- Seals the back of a joint between two busbar trunking ends to IP55.
- It sits in a steel back plate, whose flat floor is the datum. Each long edge has a bead, open inside from 41.4 to 46.4 mm off the centre line and 4.6 mm deep.
- Each trunking end is a stepped channel. Its back lies 1.5 mm ahead of the floor, on straps out to ±40 mm, its trough walls at ±39 mm, and the backs of its steps 13.5 mm ahead. Its bends have radii of 1.6 mm at the back and 0.8 mm at the steps.
- The channels' tips are 5 mm apart at the joint plane. A rubber stopper from the front fills that gap and ends 12.1 mm ahead of the floor, 4 mm wide.
- Across each end there is room from 91.5 to 95.5 mm off the joint plane. Steel fingers stand there at ±46.4 mm.
- Yearly need: 5,000.

The seal has to follow a stepped section at both ends and bridge a deep gap along both sides. A flat cut gasket can't, so the whole frame is moulded in EPDM, which stands weather and long compression.

- **Long sides.** A rail 4.4 mm thick rises from each bead, so that it doesn't buckle under load. On it stands a lip 3 mm high that thins to 1 mm. The lip overlaps the step by 1.5 mm and bends easily, which takes up errors in height with little force.
- **Ends.** A bar 3 mm wide crosses behind the trough. It is 2 mm thick in a 1.5 mm gap.
- **Posts.** At each trough wall the bar turns forward as a post, 8.3 mm wide in the 7.4 mm between wall and steel finger. The finger keeps the post from leaning away. Its corners are rounded to follow the channel's bends.
- **Joint plane.** No step supports the lip between the tips. A shallow dip there receives the stopper's end, which overlaps the lip by about 2 mm.

CAD program (build123d, mm):

```python
"""Back gasket. Closes round the trough, and with a lip on the back of each step. Its free half closes on the next length.

Each post of an end bar fills the room between the trough's wall and a steel finger of the back plate.

x runs along the trunking from the joint plane, y from the front to the back and z across from the centre line.
The back plate's floor, from which the brief measures, lies at y = 17.5; what is ahead of it has a smaller y."""

from collections import namedtuple
from build123d import *

HEIGHT, THICK, DEPTH = 92, 20, 27.5     # the trunking is 92 x 20 between its ends, and 92 x 27.5 over the straps at the joint
FRONT = -THICK / 2
SIDES = (1, -1)
GAP = 0.2
CHANNEL_T = 0.8
STEP_Y, TROUGH_Z = 3.2, 39 - CHANNEL_T
BACK_STRAP_Z, BACK_STRAP_T = 40, 1.5
BACK_Y = FRONT + DEPTH - BACK_STRAP_T   # outside of the trough
Half = namedtuple("Half", "floor bead crest radius apron step out")     # out: the way along y that it faces
PLATE_T = 0.9
BEND_R = 1
PLATE_Y = (FRONT + DEPTH + PLATE_T, FRONT + DEPTH)          # the back plate bears on the back strap
PLATE_BEAD, PLATE_CREST, PLATE_R = (40.5, 47.3), 23, 2.5
PLATE_APRON, PLATE_STEP = (16, 6), 2.2
PLATE = Half(PLATE_Y, PLATE_BEAD, PLATE_CREST, PLATE_R, PLATE_APRON, PLATE_STEP, out=1)
GASKET_X, GASKET_SQUEEZE = (92.3, 95.3), 0.5                # 30 Shore A, so that the sheet doesn't bow, with a film of silicone grease
BACK_LIP_ROOT, BACK_LIP_TIP = (42.4, 45.4), (41.9, 42.9)
BACK_RAIL_Z, BACK_RAIL_Y = (BACK_STRAP_Z + GAP, 44.6), 5.5  # the short lip stands on a rail that is too thick to buckle
LIP_SQUEEZE = 1.5
POST_SQUEEZE, POST_ROOT_R, POST_TIP_R = 0.9, 2, 0.9         # the back gasket's post on each wall of the trough, and its radii at the two bends
DIP_W, DIP_DEEP = (5.4, 3.2), 0.6       # dip in the back gasket's lip for the stopper's end


def size(span):
    return abs(span[1] - span[0])


def pair(x, z):
    return [(x, side * z) for side in SIDES]


def outline(*half):
    """A polygon that is symmetric about its first axis, from the corners of its upper half, right to left."""
    with BuildSketch() as shape:
        Polygon(*half, *[(u, -v) for u, v in reversed(half) if v], align=None)
    return shape.sketch


def gasket(half, rail, end, radii=()):
    """A frame in a steel half: a rail along each bead, and at both ends a bar that follows the steel's bends.

    Each is given by the corners (y, z) of its upper half; radii are further corners of the bar, as (y, z, radius).
    """
    thick = size(half.floor)
    wall = half.bead[0] + thick
    with BuildSketch() as bar:
        add(outline(*end))
        for y, z, radius in ((half.floor[1], wall, BEND_R + thick), (half.crest - half.out * thick, wall, half.radius - thick), *radii):
            fillet([bar.vertices().sort_by_distance((*corner, 0))[0] for corner in pair(y, z)], radius)
    with BuildPart() as frame:
        with BuildSketch(Plane.YZ):
            Polygon(*rail, align=None)
            mirror(about=Plane.XZ)
        extrude(amount=GASKET_X[1])
        extrude(Plane.YZ.offset(GASKET_X[0]) * bar.sketch, amount=size(GASKET_X))
        mirror(about=Plane.YZ)
    return frame.part


crown, wall, skirt = PLATE_CREST - PLATE_T, PLATE_BEAD[0] + PLATE_T, PLATE_BEAD[1] - PLATE_T
tip, floor, trough = STEP_Y + CHANNEL_T - LIP_SQUEEZE, BACK_Y - GASKET_SQUEEZE, TROUGH_Z + CHANNEL_T - POST_SQUEEZE
rail = [(tip, BACK_LIP_TIP[0]), (BACK_RAIL_Y, BACK_RAIL_Z[0]), (PLATE_Y[1], BACK_RAIL_Z[0]), (PLATE_Y[1], wall), (PLATE_CREST - PLATE_R, wall),
        (crown, BACK_LIP_ROOT[0]), (crown, BACK_LIP_ROOT[1]), (BACK_RAIL_Y, BACK_RAIL_Z[1]), (tip, BACK_LIP_TIP[1])]
bar = [(PLATE_Y[1], wall), (crown, wall), (crown, skirt), (BACK_RAIL_Y, skirt), (tip, BACK_LIP_TIP[1]), (tip, trough), (floor, trough)]
with BuildPart() as frame:
    add(gasket(PLATE, rail, bar, [(crown, skirt, PLATE_R - PLATE_T), (tip, trough, POST_TIP_R), (floor, trough, POST_ROOT_R)]))
    extrude(Rot(0, 0, 90) * outline((tip + DIP_DEEP, DIP_W[1] / 2), (tip, DIP_W[0] / 2)), amount=HEIGHT, both=True, mode=Mode.SUBTRACT)

result = frame.part
```
